A hook rises through a load port's stage and holds the wafer pod down with 160 N. This part carries hook and cylinder under the stage. Datum: the hook's pivot, x toward the operator.

- Stage underside: 10 mm above the datum.
- Hook: 8 mm thick, on a Ø5 pin; sunk, it lies forward to x 30.5.
- Cylinder: 29 mm square face at x 47.5, axis 12.5 mm below the datum, rod Ø8. It pulls forward with 78 N, and its rod may take no side load.
- Clevis on the rod: 14 mm wide. Its cross pin moves from x −12.5 to 17.5 and carries a steel roller, Ø9 x 4, at each side, 8 to 12 mm from the middle.
- The hook presses the rollers down with 78 N together at x 12.5, where it holds the pod, and 110 N at the end.
- Hose hanger: a 1.9 mm sheet on the bracket's side at the operator's right (+y), held by two M3 screws at x 19 and 39, 3 mm above the datum.
- Room: 20 mm behind the datum, 38 mm below, 23 mm to either side.
- Clean room; 400 a year.

The hook pushes the clevis down as hard as the cylinder pulls, and the rod must not feel it. So the bracket has a track for each roller, cut in the set-up that reams the hook's pin hole. I mill it from 6061 and hard-anodise it, because steel rollers run on it. The pin hole and the threads are masked, as a layer of 0.05 mm would narrow them by as much.

It is 36 mm wide. A slot of 8.2 mm takes the hook and a channel of 16 mm below it the clevis. The roller ways are 10 mm high for Ø9 rollers, which therefore touch only the floor.

Each track is 10 mm wide and 6 mm thick and thickens into the body from x 18.5. While the hook holds, a roller stands 6 mm from there: 39 x 6/(10 x 6²/6) = 4 MPa.

The hook's pin is pressed into both cheeks. As the hook pulls the pod down, it lifts the bracket against the stage, so its four M4 screws carry little. The front wall takes the cylinder.

The part in FreeCAD (millimetres):

```python
"""Clamp bracket. The hook's slot pushes the clevis down as hard as the cylinder pulls: its rollers bear that on two tracks, and the piston rod only pulls."""

import FreeCAD as App
import Part
from FreeCAD import Vector
import math

X, Y, Z = Vector(1, 0, 0), Vector(0, 1, 0), Vector(0, 0, 1)
SIDES = (-1, 1)
PITCH = {2: 0.4, 2.5: 0.45, 3: 0.5, 4: 0.7, 5: 0.8, 6: 1, 8: 1.25}
CHASSIS = 1.9
TIGHT = 0.02  # a press fit's hole is reamed or bored so much under size

STAGE_SKIN = 6
HOOK = Vector(-66, 0, -16)
HOOK_T = 8
HOOK_ARM = 12.5
HOOK_PIN_D = 5
CLEVIS_PIN_D = 4
CLEVIS_BEARING = (CLEVIS_PIN_D - 0.008, 5.6, 9, 4)  # 684, pressed onto each end of the m6 pin as a roller
CLEVIS_L = 20
CLEVIS_W = 14
CLAMP_STROKE = 30  # 5 more than stands the hook up, so that the air presses it onto the pod
CLAMP_SIDE, CLAMP_ROD, CLAMP_REACH = 29, 8, 40
CLAMP_FACE, CLAMP_W = CLEVIS_L - HOOK_ARM + CLAMP_REACH, 36
ROLLER_WAY = (-HOOK_ARM - CLEVIS_BEARING[2] / 2, -HOOK_ARM + CLEVIS_BEARING[2] / 2 + 1)  # its floor is the rollers' track
CLAMP_CYLINDER = Vector(CLAMP_FACE, 0, -HOOK_ARM)
HANGER = Vector(29, CLAMP_W / 2, -2)  # the hose hanger, on the bracket's +y side; its screws sit 5 higher

# The screws of each joint: d, length, grip, places, way
CLAMP_SCREWS = (3, 60, 54, [CLAMP_CYLINDER + Vector(0, side * 20 / 2, -side * 20 / 2) for side in SIDES], X)
CLAMP_BRACKET_SCREWS = (4, 12, STAGE_SKIN, [Vector(x, side * 25 / 2, -HOOK.z - STAGE_SKIN) for x in (10, 28) for side in SIDES], Z)
HANGER_SCREWS = (3, 6, CHASSIS, [HANGER + Vector(side * 20 / 2, 0, 5) for side in SIDES], Y)


def drill(d, z0, z1, places, way):
    """Round holes from z0 down to z1, measured along way from each place."""
    return [Part.makeCylinder(d / 2, z0 - z1, p + way * z1, way) for p in places]


def thread_depth(d, length, grip):
    return math.ceil(2 * (length - grip + 1.5 * PITCH[d])) / 2


def tap(d, length, grip, places, way):
    """Blind tapped holes under the parting face. Places lie on that face, way points toward the heads; grip is the length above the face."""
    depth = thread_depth(d, length, grip)
    return drill(d, 0, -depth, places, way) + drill(d - PITCH[d], -depth, -depth - 3 * PITCH[d], places, way)


top, heel, wall, track_tip, track_t = -HOOK.z - STAGE_SKIN, -8, 8, -16, 6
track, track_end, way = ROLLER_WAY[0], CLAMP_STROKE - HOOK_ARM + 1, ROLLER_WAY[1] - ROLLER_WAY[0]

# Side profile, open at the left for the rollers' way
y0 = -CLAMP_W / 2
outline = Part.makePolygon([Vector(x, y0, z) for x, z in (
    (track_end, track + way),
    (heel, track + way),
    (heel, top),
    (CLAMP_FACE, top),
    (CLAMP_FACE, -HOOK_ARM - CLAMP_SIDE / 2),
    (CLAMP_FACE - wall, -HOOK_ARM - CLAMP_SIDE / 2),
    (CLAMP_FACE - wall, track - track_t),
    (track_tip, track - track_t),
    (track_tip, track),
    (track_end, track),
)])
way_end = Part.Arc(
    Vector(track_end, y0, track),
    Vector(track_end + way / 2, y0, track + way / 2),
    Vector(track_end, y0, track + way),
).toShape()
bracket = Part.Face(Part.Wire(outline.Edges + [way_end])).extrude(Vector(0, CLAMP_W, 0))
bracket = bracket.cut(Part.makeCylinder((HOOK_PIN_D - TIGHT) / 2, CLAMP_W, Vector(0, y0, 0), Y))

for level, width in ((top, HOOK_T + 0.2), (track + way, CLEVIS_W + 2)):  # for the hook; for the clevis
    pocket = Part.makeBox(
        CLAMP_FACE - wall - 0.5 - 2 * track_tip, width, level - track + track_t,
        Vector(2 * track_tip, -width / 2, track - track_t),
    )
    pocket = pocket.makeFillet(3.5, [e for e in pocket.Edges if e.BoundBox.ZLength > 1])
    bracket = bracket.cut(pocket)

holes = drill(CLAMP_ROD + 1, 0, -wall - 1, [CLAMP_CYLINDER], X)
holes += tap(*CLAMP_SCREWS)
holes += tap(*CLAMP_BRACKET_SCREWS)
holes += tap(*HANGER_SCREWS)

result = bracket.cut(holes).removeSplitter()
Part.show(result)
```
